- Sits between a gearbox lid and the gearmotor standing on it, and centres one on the other.
- Datum: top face of the lid, on the worm's axis.
- Lid: bore of 21.01 mm. In it, 3 mm down, lies the outer ring of the worm's upper bearing, with a shim, 18 × 20.9, on top. The shim is nominally 0.5 mm thick, and is chosen from 0.1 to 1.0 mm at assembly to leave the worm 0.02 to 0.07 mm of end float.
- Worm: ends 1.5 mm above the datum; its D-shaped socket ends 7.5 mm below it.
- Motor: 37 mm across, pilot 18 × 2 mm, shaft tip 13 mm from its face, four M3 threads on a 30 mm circle. Screws come up through the lid.
- Heads of the lid's own screws leave a radius of 20 mm free.
- Thrust from the worm: 333 N upwards, through the shim.
- 300 units a year.

The motor's shaft sets the thickness. It reaches 13 mm from the motor's face, and the worm's socket ends 7.5 mm below the lid's top, so anything under 5.5 mm would let the shaft bottom. At 6 mm the tip keeps 0.5 mm of air, and 8.5 mm of it sit in the socket.

A spigot, 20.97 mm across and 2.5 mm long, enters the lid's bore and backs the shim, which is chosen so that the flange seats on the lid and the worm keeps its end float. It takes the worm's thrust: 333 N on the 60 mm² between its chamfers is 5.6 MPa. The motor's four screws carry it on, with 83 N each.

The 18 mm bore centres the motor's pilot and clears the worm's end. Spigot and bore are turned in one chucking, as their common axis is the purpose of the part. The flange is 39 mm across, which covers the motor and stays inside the 20 mm radius. Four 3.4 mm holes are drilled in a jig, as are three shallow dimples in the rim. Aluminium is strong enough and turns quickly.

The model, in CadQuery:

```python
"""Motor spacer."""

from math import cos, radians, sin
import cadquery as cq

CLEARANCE = {3: 3.4, 4: 4.5, 5: 5.5, 6: 6.6, 8: 9}
BOND = 0.03


def polar(radius, angle, centre=(0, 0)):
    return centre[0] + radius * cos(radians(angle)), centre[1] + radius * sin(radians(angle))


THIN_D = 21
THIN_W = 5
MOTOR_PILOT = (18, 2)
MOTOR_SCREWS = [polar(15, 45 + 90 * k) for k in range(4)]
GEAR_TOP = 24
LID_T = 6
WORM_SEAT = 22
WORM_SHIM = (18, THIN_D - 0.1, 0.5)
SPACER_D, SPACER_T, SPACER_DIMPLES = 39, 6, ((3, 185), (1.5, 240), (3, 265))  # diameter and bearing of each
SPACER_SPIGOT = GEAR_TOP + LID_T - WORM_SEAT - THIN_W - WORM_SHIM[2]

spigot = (
    cq.Workplane("XY")
    .circle((THIN_D - BOND) / 2)
    .extrude(-SPACER_SPIGOT)
    .faces("<Z").edges().chamfer(0.3)
)

piece = (
    cq.Workplane("XY")
    .circle(SPACER_D / 2)
    .extrude(SPACER_T)
    .faces(">Z").edges().chamfer(0.3)
    .union(spigot)
    .faces(">Z").workplane(origin=(0, 0, 0))
    .hole(MOTOR_PILOT[0])
    .faces("<Z").edges(cq.selectors.RadiusNthSelector(0)).chamfer(0.2)
    .faces(">Z").workplane(origin=(0, 0, 0))
    .pushPoints(MOTOR_SCREWS)
    .hole(CLEARANCE[3])
)

for d, turn in SPACER_DIMPLES:
    rim = cq.Plane(
        origin=(*polar(SPACER_D / 2, turn), SPACER_T / 2),
        xDir=(0, 0, 1),
        normal=(*polar(1, turn), 0),
    )
    piece = piece.cut(cq.Workplane(rim).circle(d / 2).extrude(-1.5))

result = piece
```
